- An 8 mm threaded rod passes through a 3 mm steel web at a slant, 3.6° off square in some places and 2.2° in others. This part gives the rod's nut a square seat.
- Web: an 8.2 mm hole with a 90° countersink, 12 mm wide at the surface, both in line with the rod.
- Nut: M8 cap nut, 13 mm across flats, 16 mm high, pulling with 2.5 kN.
- Part and nut together may stand up to 18 mm out from the web.
- One form has to serve both angles, and the fitter should not have to turn it to any position.
- Needed: 1200 a year, for dry indoor use.

A wedge washer would suit only one angle and would have to be turned the right way. The countersink already follows the rod, so a plain cone seats in it at either angle and in any position.

The cone has the countersink's 90° and tapers from 13 to 9 mm. Its tip stops short of the bottom of the seat, so the flanks carry the force. Between 9 and 12 mm the projected area is about 50 mm², which makes 50 MPa at 2.5 kN.

A 1 mm rim, 13 mm across, matches the nut's flats. The nut face stands 1.5 mm above the web, 17.5 mm with the nut. At the rim the slanted web rises by 6.5 × tan 3.6° = 0.4 mm, and the cone leaves 0.5 mm there, so the rim stays clear.

The bore is 8.4 mm. The washer is turned from free-cutting 11SMnPb30 bar in one chucking, which keeps bore, cone and face true to each other, then zinc plated.

The model, in OpenSCAD:

```openscad
// Cone washer. The nut bears on it at z = 0.

$fn = 96;

cone_bore = 8.4;
cone_tip_d = 9;
cone_d = 13;
cone_rim_h = 1;
cone_h = cone_rim_h + (cone_d - cone_tip_d) / 2;

bore_r = cone_bore / 2;
rim_r = cone_d / 2;

module washer() {
    rotate_extrude()
        polygon([
            [bore_r, 0],
            [bore_r, -cone_h],
            [cone_tip_d / 2, -cone_h],
            [rim_r, -cone_rim_h],
            [rim_r, 0]
        ]);
}

washer();
```
